The cowl ends a foam aircraft body and carries a strapped-on camera.

Datum: body centre, at the wing's chord. x runs across, y toward the back, so the belly is negative.
- Joint: flat, raked 15.5°, lower on the belly side; 114 mm wide, from y +23 to −49. The outside runs on flush, and so does a swelling on the body's belly, at the joint the outer part of an ellipse centred at (0, −43), 36 mm wide and reaching y −55.
- Screw anchors, measured on the joint: (±20, −24) and (±33, −12.5), for 2.2 mm screws.
- An open bay in the body, 24 mm wide, is centred on x = 0.
- Foam pad under the payload: half outline (32, −37) to (43, −8).
- Strap: 16 x 1.2 mm, passing round a 26 mm deep load centred at y −23.4.
- Live-view camera: 12 x 12 x 8 mm with an 8 mm lens, square to the joint at −45.8 on it; its lead goes into the body.
- Load: 10 N sideways at the payload's centre, 55 mm above the joint.
- Strong sun, knocks; 3,000 a year.

Sun and knocks call for a tough, weatherproof skin, and the double-curved shape for a mould. I choose injection-moulded ASA with a 1.2 mm wall.

The pad's pocket has its floor directly on the joint, so the payload presses through pad and floor onto the foam body and doesn't bend the skin. Two slots of 16.6 x 1.8 mm let the strap loop under that floor. Behind the pocket the cowl is hollow and open at the rim, so the core draws straight out. Left solid, the two corners between pocket and belly skin, on either side of the camera's bump, would be about 4.5 mm thick at the floor. They would leave sink marks and cool slowly, so both are cored out from the joint, to leave walls of 1.2 to 1.7 mm. Toward the rim skin and pocket draw together, and each core runs out to a thin edge, which the toolmaker may blunt. There the two walls meet, about 2.6 mm thick.

The 10 N load gives about 550 N mm at the joint. Tipping about the belly edge, that is roughly 5 N on the most loaded of four screws. Two ribs reach 5 mm into the body's bay and centre the cowl across.

A bump on the belly side houses the live-view camera, with a 5 mm hole for its lead. The rim beside the pad is cut low, so the payload stands clear of it.

CAD program (build123d, mm):

```python
"""Nose cowl. x and y start at the datum; z runs toward the nose, and the joint crosses the chord at z = 429."""

import math
from functools import cache
from build123d import *

BODY_ROWS = [(61, 70, 0, 0, 1.1), (90, 80, 12, 8, 1.1), (130, 88, 24.5, 19, 1.1), (170, 92, 33, 29, 1.1), (230, 92, 41, 39.5, 1.1), (280, 87, 44, 45, 1.05), (315, 80.5, 43.5, 47.5, 0.95),
             (350, 74.5, 41.5, 48.5, 0.85), (390, 67, 36, 49, 0.72), (415, 60.5, 29.5, 49, 0.63), (435, 55, 23, 47, 0.6), (455, 42, 15, 36, 0.6), (470, 0, 0, 0, 0.6)]
BACK_SHAPE, BELLY_POWER = (2, 0.8), 2.5
NOSE_Z, NOSE_RAKE = 429, 15.5  # the joint with the cowl: height at the chord, and its slope
COWL_WALL = 1.2
COWL_ROWS = [(410, 62, 31, 49.8), (422, 59, 27.5, 49), (434, 55.5, 23.5, 47), (440, 53.5, 22, 41), (446, 51, 20.8, 32), (452, 48.5, 19.5, 23.5), (458, 45, 18, 17), (464, 40, 16.3, 12.5), (469, 34, 14.5, 9),
             (473, 27.5, 12.5, 6), (476, 21, 10.5, 3.6), (478.5, 12.5, 7.5, 1.5), (479.6, 5, 4, 0.6)]
CLEAR_D = 2.4
FOAM_DRAFT = 2
FRONT_BAY = [(12, 377, 4), (12, 440, 2)]
CAMERA_LEAD_D = 6
BUMP_HALF = 18
BUMP_Y = -43
BUMP_DEPTH = 12
COWL_SCREWS = [(20, -24), (33, -12.5), (-33, -12.5), (-20, -24)]  # on the joint's plane
COWL_SPIGOT = (-33, -14, 5)  # from y, to y and depth of two ribs that enter the front bay
POCKET_EDGE = [(19, -43.6, 10), (32, -37.5, 3), (43, -8, 3)]
BAND_Z = 434
STRAP_W, STRAP_T, STRAP_Y, STRAP_PLAY = 16, 1.2, -23.4, 0.3  # the payload's strap, which loops under the cowl's floor
TRIM = (16, 26, 14)
CAMERA_Y = -45.8


def tan(degrees):
    return math.tan(math.radians(degrees))


def along(rows, t):
    """The sizes at t, on smooth curves through the rows that never overshoot them."""
    t = min(max(t, rows[0][0]), rows[-1][0])
    k = max(i for i in range(len(rows) - 1) if rows[i][0] <= t)
    h = rows[k + 1][0] - rows[k][0]
    s, sizes = (t - rows[k][0]) / h, []
    for c in range(1, len(rows[0])):
        before, here, after = ((rows[i + 1][c] - rows[i][c]) / (rows[i + 1][0] - rows[i][0]) for i in (max(k - 1, 0), k, min(k + 1, len(rows) - 2)))
        p, q = (2 * a * here / (a + here) if a * here > 0 else 0 for a in (before, after))
        sizes.append((1 + 2 * s) * (1 - s) ** 2 * rows[k][c] + s * (1 - s) ** 2 * h * p + s * s * (3 - 2 * s) * rows[k + 1][c] + s * s * (s - 1) * h * q)
    return sizes


def steps(first, last, count):
    return [first + (last - first) * k / count for k in range(count + 1)]


def crown(u, power, fullness):
    return (1 - abs(u) ** power) ** fullness if abs(u) < 1 else 0


def nose_plane(lift=0.0):
    return Plane(origin=(0, 0, NOSE_Z + lift), x_dir=(1, 0, 0), z_dir=(0, -tan(NOSE_RAKE), 1))


@cache
def cowl_loft(wall=0.0):
    """The cowl's outside or, with a wall, the room in it."""
    sections, first, last = [], COWL_ROWS[0][0] - wall, COWL_ROWS[-2 if wall else -1][0] - wall
    for turn in steps(0, 80, 24):
        z = first + (last - first) * math.sin(math.radians(turn)) / math.sin(math.radians(80))
        half, back, belly = (size - wall for size in along(COWL_ROWS, z + 0.8 * wall))
        shift = min(belly - 3, 0)
        across = [math.sin(math.radians(a)) for a in steps(-90, 90, 14)]
        upper = [(half * u, (back + shift) * crown(u, *BACK_SHAPE) - shift, z) for u in across]
        lower = [(-half * u, (shift - belly) * crown(u, BELLY_POWER, BODY_ROWS[-1][-1]) - shift, z) for u in across]
        ring = upper[7:] + lower[1:-1] + upper[:7]
        sections.append(Wire([Edge.make_spline([Vector(p) for p in ring], periodic=True, parameters=[float(k) for k in range(len(ring) + 1)])]))
    return Solid.make_loft(sections)


def block(x0, x1, y0, y1, z0, z1):
    return Solid.make_box(abs(x1 - x0), abs(y1 - y0), abs(z1 - z0), Plane((min(x0, x1), min(y0, y1), min(z0, z1))))


def rod(start, end, d, draft=0):
    """A round bar of diameter d at its start; with draft it widens toward its end."""
    way = Vector(end) - Vector(start)
    plane = Plane(origin=start, z_dir=way)
    return Solid.make_cone(d / 2, d / 2 + way.length * tan(draft), way.length, plane) if draft else Solid.make_cylinder(d / 2, way.length, plane)


def both(half):
    """The whole of a symmetric outline or pattern."""
    return half + [(-corner[0], *corner[1:]) for corner in half[::-1]]


def outline(corners, level, grow, axis):
    """The rounded polygon through anticlockwise corners (u, v, radius), across the axis at that level."""
    place = {"x": lambda p: (level, p.X, p.Y), "y": lambda p: (p.X, level, p.Y), "z": lambda p: (p.X, p.Y, level)}[axis]
    arcs = []
    for before, here, after in zip(corners[-1:] + corners, corners, corners[1:] + corners[:1]):
        corner = Vector(*here[:2])
        a, b = (corner - Vector(*before[:2])).normalized(), (Vector(*after[:2]) - corner).normalized()
        turn = math.copysign(1, a.cross(b).Z)
        out_a, out_b = Vector(a.Y, -a.X), Vector(b.Y, -b.X)
        mitre, radius = (out_a + out_b) / (1 + out_a.dot(out_b)), max(here[2] + turn * grow, 0.2)
        centre = corner + mitre * (grow - turn * radius)
        arcs.append([place(centre + way * (turn * radius)) for way in (out_a, mitre.normalized(), out_b)])
    edges = []
    for arc, following in zip(arcs, arcs[1:] + arcs[:1]):
        edges.append(Edge.make_three_point_arc(*arc))
        if math.dist(arc[-1], following[0]) > 1e-5:
            edges.append(Edge.make_line(arc[-1], following[0]))
    return Wire(edges)


def prism(corners, floor, mouth, grow=0.0, draft=FOAM_DRAFT, axis="y"):
    """A pocket or pad that widens by its draft from floor to mouth."""
    if not draft:
        return Solid.extrude(Face(outline(corners, floor, grow, axis)), [(mouth - floor) * (axis == name) for name in "xyz"])
    return Solid.make_loft([outline(corners, floor, grow, axis), outline(corners, mouth, grow + abs(mouth - floor) * tan(draft), axis)], ruled=True)


def above(plane, size=150):
    return Solid.make_box(2 * size, 2 * size, size, plane.shift_origin(plane.from_local_coords((-size, -size, 0))))


def bump_section(z, size, inset=0.0):
    plane = Plane((0, BUMP_Y, z), x_dir=(1, 0, 0), z_dir=(0, 0, 1))
    return Wire([Edge.make_ellipse(BUMP_HALF * (0.6 + 0.4 * size) - inset, 4 + (BUMP_DEPTH - 4) * size - inset, plane)])


def pocket(corners, grow, draft=1):
    return prism(both(corners), NOSE_Z - 25, COWL_ROWS[-1][0] + 5, grow, draft, "z")


def bump_loft(inset):
    """The bump's outside or, with an inset, its hollow, which is open to the top."""
    return Solid.make_loft([bump_section(400, 1, inset + (0.9 if inset else -0.3)), bump_section(BAND_Z + 1, 1, inset + (0.2 if inset else 0.45))], ruled=True)


CAMERA_PLACE = nose_plane(COWL_WALL).location * Pos(0, CAMERA_Y, 0)


def strap_slots():
    runs = [STRAP_Y + way * (TRIM[1] + STRAP_T) / 2 for way in (1, -1)]
    return [prism(box_corners(0, y, STRAP_W, STRAP_T, 0.2), NOSE_Z - 20, NOSE_Z + 2, STRAP_PLAY, 0, "z") for y in runs]


def box_corners(y, z, width, height, radius=0.4):
    return [(y + a * width / 2, z + b * height / 2, radius) for a, b in ((-1, -1), (1, -1), (1, 1), (-1, 1))]


(x, y, r), back = POCKET_EDGE[1], POCKET_EDGE[2]
tub = prism(both([(x - 7, y - 19, 1), back]), NOSE_Z - 25, COWL_ROWS[-1][0] + 5, COWL_WALL + 0.1, 1, "z")
window = pocket([(x - 11, y - 29.5, 1), back], 0.3) & block(-80, 80, -80, 0, BAND_Z, 500)
floor = above(nose_plane(COWL_WALL))
# The corner between pocket and belly skin, beside the camera's bump. It widens toward the joint, from which it is cored
corner = prism([(x - 19.5, y - 19, 1), (x - 7, y - 19, 1), (x, y, 1), (x - 11, y, 1)], BAND_Z, NOSE_Z - 25, 0, 1, "z")
with BuildPart() as cowl:
    add(cowl_loft())
    add(bump_loft(0))
    add(cowl_loft(COWL_WALL) - tub, mode=Mode.SUBTRACT)
    for wedge in (corner, corner.mirror(Plane.YZ)):
        add((cowl_loft(COWL_WALL) & wedge) - pocket(POCKET_EDGE, COWL_WALL), mode=Mode.SUBTRACT)  # leaves a wall to skin and pocket
    split(bisect_by=nose_plane(), keep=Keep.TOP)
    add(window, mode=Mode.SUBTRACT)
    add((pocket(POCKET_EDGE, 0) + bump_loft(COWL_WALL)) & floor, mode=Mode.SUBTRACT)
    front, rear, depth = COWL_SPIGOT
    for side in (1, -1):
        rib = prism(box_corners(side * (FRONT_BAY[0][0] - COWL_WALL / 2), (front + rear) / 2, COWL_WALL, rear - front), NOSE_Z - 20, NOSE_Z, -0.15, 0.6, "z")
        add((rib & above(nose_plane(-depth))) - above(nose_plane(COWL_WALL / 2)))
    places = [(nose_plane().from_local_coords((x, y, 0.7)), CLEAR_D + 0.4) for x, y in COWL_SCREWS] + [(CAMERA_PLACE.position, CAMERA_LEAD_D - 1)]
    add([rod(p - (0, 0, 3), p + (0, 0, 3), d) for p, d in places], mode=Mode.SUBTRACT)
    add(strap_slots(), mode=Mode.SUBTRACT)

result = cowl.part
```
